A silicone gripper finger is clamped round its neck and sucked down to -60 kPa when it opens. Something inside the neck must keep it from caving in. Positions are from the gripper's axis and the flat manifold face above the neck.
- The neck's opening runs from 17 to 25.5 mm from the axis. It is 20 mm wide with R3 corners and 8.5 mm deep.
- Its mouth is 1 mm larger all round for the first 1.5 mm.
- Air comes through a 4 mm hole in the manifold, 21 mm from the axis, and must pass freely both ways at up to 110 cycles a minute.
- The part must not drop into the finger, rattle or cut the silicone.
- It is pushed in by hand before the manifold goes on.
- 1,500 a year.

At 1,500 a year, a small two-plate mould is reasonable for a thin cup that would be fiddly to mill. Acetal is stiff enough to back the soft neck and slides in by hand.

The cup's outside matches the neck's opening at the top and tapers by 1°, which helps both the mould and the fitting. It is 8 mm long, so it ends 0.5 mm above the bottom of the opening. The walls are 1.5 mm thick.

A rim 0.9 mm wide and 1.5 mm high sits in the wider mouth. The manifold closes over it, so the insert can't move up or fall into the finger.

The cup is open toward the manifold. Its floor is also 1.5 mm thick, ties the long walls together against the squeeze, and has a 4 mm hole in line with the air supply.

The lower outside edge is rounded to 2 mm, so nothing sharp presses on the silicone.

CAD program (FreeCAD, mm):

```python
"""Root insert."""

import math

import FreeCAD as App
import Part
from FreeCAD import Vector

RISER_D, RISER_R = 4, 21
GRIP_X = 14.5
NECK_DEPTH = 12.5
THROAT_WALLS = (2.5, 1.5)  # the neck's silicone, in front of the opening and behind it
THROAT_HALF = 10
THROAT_CORNER = 3
INSERT_L, INSERT_WALL, INSERT_RIM_W, INSERT_RIM_H = 8, 1.5, 1, 1.5
INSERT_DRAFT, INSERT_PLAY, INSERT_BLEND = 1, 0.1, 0.5


def throat_outline(grow=0, z=0):
    """The opening in the finger's neck."""
    front, back = GRIP_X + THROAT_WALLS[0] - grow, GRIP_X + NECK_DEPTH - THROAT_WALLS[1] + grow
    half, r = THROAT_HALF + grow, THROAT_CORNER + grow
    up = Vector(0, 0, 1)
    return Part.Wire([
        Part.makeLine(Vector(front + r, -half, z), Vector(back - r, -half, z)),
        Part.makeCircle(r, Vector(back - r, -half + r, z), up, 270, 360),
        Part.makeLine(Vector(back, -half + r, z), Vector(back, half - r, z)),
        Part.makeCircle(r, Vector(back - r, half - r, z), up, 0, 90),
        Part.makeLine(Vector(back - r, half, z), Vector(front + r, half, z)),
        Part.makeCircle(r, Vector(front + r, half - r, z), up, 90, 180),
        Part.makeLine(Vector(front, half - r, z), Vector(front, -half + r, z)),
        Part.makeCircle(r, Vector(front + r, -half + r, z), up, 180, 270),
    ])


def drafted_plug(grow, depth):
    """The throat's outline, drawn down to a depth and narrowing by the draft."""
    inset = depth * math.tan(math.radians(INSERT_DRAFT))
    return Part.makeLoft([throat_outline(grow), throat_outline(grow - inset, -depth)], True, True)


def edges_at(shape, z):
    """The edges centred at a height."""
    return [e for e in shape.Edges if abs(e.CenterOfMass.z - z) < 1e-3]


root_insert = drafted_plug(0, INSERT_L)
root_insert = root_insert.makeFillet(INSERT_WALL + INSERT_BLEND, edges_at(root_insert, -INSERT_L))

rim = Part.Face(throat_outline(INSERT_RIM_W - INSERT_PLAY)).extrude(Vector(0, 0, -INSERT_RIM_H))
root_insert = root_insert.fuse(rim).removeSplitter()
underside = [f for f in root_insert.Faces if abs(f.CenterOfMass.z + INSERT_RIM_H) < 1e-3][0]
inner_wire = [w for w in underside.Wires if not w.isSame(underside.OuterWire)][0]
root_insert = root_insert.makeFillet(INSERT_BLEND, inner_wire.Edges)

root_insert = root_insert.cut(drafted_plug(-INSERT_WALL, INSERT_L - INSERT_WALL))
root_insert = root_insert.makeFillet(INSERT_BLEND, edges_at(root_insert, INSERT_WALL - INSERT_L))

root_insert = root_insert.cut(Part.makeCylinder(RISER_D / 2, INSERT_L + 2, Vector(RISER_R, 0, -INSERT_L - 1)))

result = root_insert
Part.show(result)
```
